Design the smallest vacuum cup for our sheet-handling grippers. It lands on flats only 18 mm wide, and the arm places it to within 1 mm. There it lifts 0.3 kg with a safety factor of 2, which is 5.9 N, at 0.6 bar below atmosphere. Assume that 65% of the lip's area does the work.

Its neighbour is a barbed stem. Taking the stem's step as zero, the shank is 4.5 mm across down to 4 mm, where the square back of a 6.2 mm barb begins; the nose narrows to 4 mm at the tip, 6.2 mm down. That tip must never touch the sheet, and the step must stay 7 mm or more above it.

Clean, dry sheets, up to 150 °C, some thin. A black range is sold beside this one and the two must be told apart. Volume: 50,000 a year.

A 14 mm lip pulls 0.06 × 0.65 × π/4 × 14² = 6.0 N, which just covers the load. With 1 mm of placing error it still has room on the flat to spread as it flattens.

The neck is 8.5 mm across, which leaves 2.75 mm a side. That is too little for a shoulder, so the skirt springs straight from the neck and thins from 1.2 mm to 0.4 mm at the rim. Its stroke of 1.5 mm ends on six studs, which keep thin sheet off the bore.

Height follows from the stem: 9.7 − 1.5 − 6.2 leaves 2.0 mm between tip and sheet. The 4 mm bore stretches 12.5% on the shank to seal, and a 5.5 mm groove with a square ledge holds the barb.

Silicone takes the heat, and amber pigment marks the range. In compression moulding the cup stretches off the pin that forms the groove, so the mould needs no moving core.

CAD program (FreeCAD, mm):

```python
"""Amber cup 14, standing on its rim at z = 0 with its bore along z; the stem's step rests on the neck's top, at z = 9.7."""

import math

import FreeCAD as App
import Part
from FreeCAD import Vector


class Socket:
    """The bore of a neck, to ISO 3302-1 class M2, and the host's barbed stem that it is pushed onto."""

    def __init__(self, bore, shank, groove, barb, grip, seat, taper):
        self.bore = bore
        self.shank = shank  # across the stem; the bore seals by its stretch on it
        self.groove = groove  # across the groove in the bore that takes the barb
        self.barb = barb  # across the barb, which has a square back and stretches the groove
        self.grip = grip  # top of the neck to the groove's ledge, and the stem's step to the back of its barb
        self.seat = seat  # length of the groove at its full width
        self.taper = taper  # over this length the groove closes to the bore again, as the barb's nose does


SOCKET_4 = Socket(bore=4, shank=4.5, groove=5.5, barb=6.2, grip=4, seat=0.8, taper=1.4)


class Size:
    def __init__(self, lip, neck, socket, height, skirt, shoulder, riser, root, bead, rim, back, stud):
        self.lip = lip  # across the sealing rim
        self.neck = neck  # across the neck
        self.socket = socket
        self.height = height  # rim to the top of the neck
        self.skirt = skirt  # rim to the root of the neck
        self.shoulder = shoulder  # across the flat top of the skirt; 0 where the skirt springs from the neck
        self.riser = riser  # height of the low step round the shoulder; 0 where the skirt runs right up to it
        self.root = root  # radius from the neck into the shoulder or skirt
        self.bead = bead  # a low ridge round the upper neck
        self.rim = rim  # thickness of the lip at its edge
        self.back = back  # thickness at the neck's root and under the shoulder; from there the skirt only thins
        self.stud = stud  # across a support stud


AMBER_14 = Size(lip=14, neck=8.5, socket=SOCKET_4, height=9.7, skirt=3, shoulder=0, riser=0, root=0.7,
                bead=True, rim=0.4, back=1.2, stud=1.2)
TOP_RADIUS = 0.4  # outer edge of the neck's top
SHOULDER_RADIUS = 0.5  # shoulder into skirt
RISER_BLEND = 1.5  # foot of the shoulder's step into the skirt
LEAD_IN = 0.3  # radius that guides the stem into the bore
BEAD_DROP = 1.6  # top of the neck to the middle of the bead
BEAD_WIDTH = 1.8
BEAD_RISE = 0.2
GROOVE_RADIUS = 0.3  # roots of the groove; the edge of its ledge stays square to hold the barb
MOUTH = 0.3  # radius from the chamber's flat ceiling into the bore
CEILING_BLEND = 1  # ceiling into the cone under the skirt
LAND = 0.3  # flat sealing band under the rim
STUDS = 6  # they grip the sheet, keep it out of the bore and let air pass between them
STUD_HEIGHT = 0.3  # below the ceiling
STUD_GAP = 0.2  # from the radius of the mouth to a stud
STUD_RADIUS = 0.1  # edge of a stud's end
STUD_ROOT = 0.15  # radius from a stud into the ceiling


def stroke(s):
    """How far the skirt flattens before the studs meet the work."""
    return s.skirt - s.back - STUD_HEIGHT


def stud_circle(s):
    """Radius to the middle of the studs, which stand under the wall of the neck."""
    return s.socket.bore / 2 + MOUTH + STUD_GAP + s.stud / 2


def rounded_face(corners):
    """Face in the XZ plane through corners (r, z, fillet radius); a radius of 0 leaves the corner sharp."""
    points = [Vector(r, 0, z) for r, z, _ in corners]
    starts, arcs, ends = [], [], []
    for i, p in enumerate(points):
        radius = corners[i][2]
        if not radius:
            starts.append(p)
            arcs.append(None)
            ends.append(p)
            continue
        u = (points[i - 1] - p).normalize()
        v = (points[(i + 1) % len(points)] - p).normalize()
        half = u.getAngle(v) / 2
        setback = radius / math.tan(half)
        start, end = p + u * setback, p + v * setback
        middle = p + (u + v).normalize() * (radius / math.sin(half) - radius)
        starts.append(start)
        arcs.append(Part.Arc(start, middle, end).toShape())
        ends.append(end)
    edges = []
    for i in range(len(points)):
        edges.append(Part.LineSegment(ends[i - 1], starts[i]).toShape())
        if arcs[i] is not None:
            edges.append(arcs[i])
    return Part.Face(Part.Wire(edges))


def half_section(s):
    """Neck with its grooved bore, thick back and tapering skirt, with the radius along x and the height along z."""
    lip, neck, bore, groove = s.lip / 2, s.neck / 2, s.socket.bore / 2, s.socket.groove / 2
    ledge = s.height - s.socket.grip
    seat = ledge - s.socket.seat
    ceiling, hollow = (s.shoulder or s.neck) / 2, s.skirt - s.back
    shoulder = [(s.shoulder / 2, s.skirt, SHOULDER_RADIUS)] if s.shoulder else []
    riser = [(s.shoulder / 2 + s.riser, s.skirt - s.riser, RISER_BLEND)] if s.riser else []
    return rounded_face([
        (bore, hollow, MOUTH), (ceiling, hollow, CEILING_BLEND),
        (lip - LAND, 0, 0), (lip, 0, 0), (lip, s.rim, 0), *riser, *shoulder,
        (neck, s.skirt, s.root), (neck, s.height, TOP_RADIUS), (bore, s.height, LEAD_IN),
        (bore, ledge, 0), (groove, ledge, GROOVE_RADIUS), (groove, seat, GROOVE_RADIUS),
        (bore, seat - s.socket.taper, 0)])


def bead_section(s):
    """The ridge outside the neck, in the same plane as the half section."""
    neck, middle = s.neck / 2, s.height - BEAD_DROP
    low, high = Vector(neck, 0, middle - BEAD_WIDTH / 2), Vector(neck, 0, middle + BEAD_WIDTH / 2)
    arc = Part.Arc(low, Vector(neck + BEAD_RISE, 0, middle), high)
    return Part.Face(Part.Wire([arc.toShape(), Part.LineSegment(high, low).toShape()]))


def stud_edges(shape, s, z):
    """The circles round the studs at height z."""
    return [e for e in shape.Edges
            if isinstance(e.Curve, Part.Circle)
            and abs(e.Curve.Radius - s.stud / 2) < 1e-4
            and abs(e.CenterOfMass.z - z) < 1e-4]


s = AMBER_14
axis = Vector(0, 0, 1)

moulding = half_section(s).revolve(Vector(0, 0, 0), axis, 360)
if s.bead:
    bead = bead_section(s).revolve(Vector(0, 0, 0), axis, 360)
    moulding = moulding.fuse(bead).removeSplitter()

# Support studs round the bore, their ends in one plane
studs = []
for i in range(STUDS):
    angle = 2 * math.pi * i / STUDS
    base = Vector(stud_circle(s) * math.cos(angle), stud_circle(s) * math.sin(angle), stroke(s))
    studs.append(Part.makeCylinder(s.stud / 2, STUD_HEIGHT, base))
moulding = moulding.multiFuse(studs).removeSplitter()
moulding = moulding.makeFillet(STUD_ROOT, stud_edges(moulding, s, stroke(s) + STUD_HEIGHT))
moulding = moulding.makeFillet(STUD_RADIUS, stud_edges(moulding, s, stroke(s)))

result = moulding
Part.show(result)
```
